Around the rim of a toy drone, four infrared emitters look out for hands, and each needs a holder that keeps its aim and lets no light out sideways towards a sensitive receiver nearby; that makes 1,200,000 holders a year. The emitter is 3 mm across and 5.2 mm long, including a flange 3.8 mm across and 1 mm thick at its back, and two leads leave behind it. Measured back from the mouth along the axis, the holder's seat is a rigid 4.8 mm round channel from 0.9 to 9.4 mm, entered from behind and open to 5.7 mm in front, and neither a poke from outside nor a tug on the leads may shift the holder.

A soft part can snap into a rigid seat and grip a hard emitter without glue, so this is a tube moulded in black TPE, which blocks infrared light.

It is 5 mm across in the 4.8 mm channel. A 5.5 mm collar stops it against the channel's back face. A 5.5 mm barb near the mouth squeezes through and opens out in front, so a poke cannot push it back in. Barb and collar are 8.4 mm apart on a seat 8.5 mm long, so the rubber stays slightly stretched and does not rattle.

The bore is about 2.8 mm in front and 3.6 mm behind, each 0.2 mm tight on the emitter. The flange stops on the step between them, which sets the emitter's tip 2 mm behind the mouth. That overhang and the 1.1 mm wall shade it from the side. The tube is 13 mm long, so its tail also covers the start of the leads. Left open behind, the tail would let stray light from the emitter's back out towards the middle of the drone, and only the rubber's grip would keep a tug on the leads from drawing the emitter out. So once the emitter is in, and before the tube goes into its seat, a dot of black hot-melt fills the last 3 mm of the tail round the leads. Its black is carbon, which blocks infrared light too; many black dyes let it through. The dot also ties the leads to the tube, so the barb takes a tug on them as it takes a poke. It is put in at assembly, so the program builds the tail open to receive it.

CAD program (FreeCAD, mm):

```python
"""Rim sleeve."""

import math
import FreeCAD as App
import Part
from FreeCAD import Vector

DRAFT = 1
SLEEVE_D, SLEEVE_L = 5, 13
SLEEVE_GRIP = 0.2  # of the seat on the sleeve, and of the sleeve on its emitter
COLLAR_D, COLLAR_T, COLLAR_AT = 5.5, 1, 9.4
BARB_AT = 1
BARB_L = 0.7
EMITTER_D, EMITTER_L = 3, 5.2  # T-1 package
EMITTER_FLANGE_D, EMITTER_FLANGE_T = 3.8, 1
EMITTER_RECESS = 2
LEAN = math.tan(math.radians(DRAFT))


def turned(points):
    """Solid of revolution about Z from a closed profile of (radius, z) points."""
    profile = [Vector(r, 0, z) for r, z in points]
    face = Part.Face(Part.makePolygon(profile + profile[:1]))
    return face.revolve(Vector(0, 0, 0), Vector(0, 0, 1), 360)


def sleeve_bore(length, proud=0):
    """The emitter's flange is gripped in the tail and stops on a step. A dot of black hot-melt, left out here, then closes the tail."""
    step = -EMITTER_RECESS - EMITTER_L + EMITTER_FLANGE_T
    front, tail = (EMITTER_D - SLEEVE_GRIP) / 2, (EMITTER_FLANGE_D - SLEEVE_GRIP) / 2
    return turned([
        (0, proud),
        (0, -length),
        (tail + 0.2, -length),
        (tail + (step + length) * LEAN / 2, 0.4 - length),
        (tail, step),
        (front, step),
        (front + (step - proud) * LEAN / 2, proud),
    ])


length = SLEEVE_L
collar_at = COLLAR_AT
barb_at = BARB_AT
proud = 0

bore = sleeve_bore(length, proud)
tube = turned([
    (0, proud),
    (SLEEVE_D / 2 - 0.25, proud),
    (SLEEVE_D / 2 - 0.1, BARB_L - barb_at),
    (COLLAR_D / 2, 0.15 - barb_at),
    (COLLAR_D / 2, -barb_at),
    (SLEEVE_D / 2, -barb_at),
    (SLEEVE_D / 2, -collar_at),
    (COLLAR_D / 2, -collar_at),
    (COLLAR_D / 2, -collar_at - COLLAR_T),
    (SLEEVE_D / 2 + 0.05, -collar_at - COLLAR_T - 0.3),
    (SLEEVE_D / 2 - 0.05, -length),
    (0, -length),
])

result = tube.cut(bore)
Part.show(result)
```
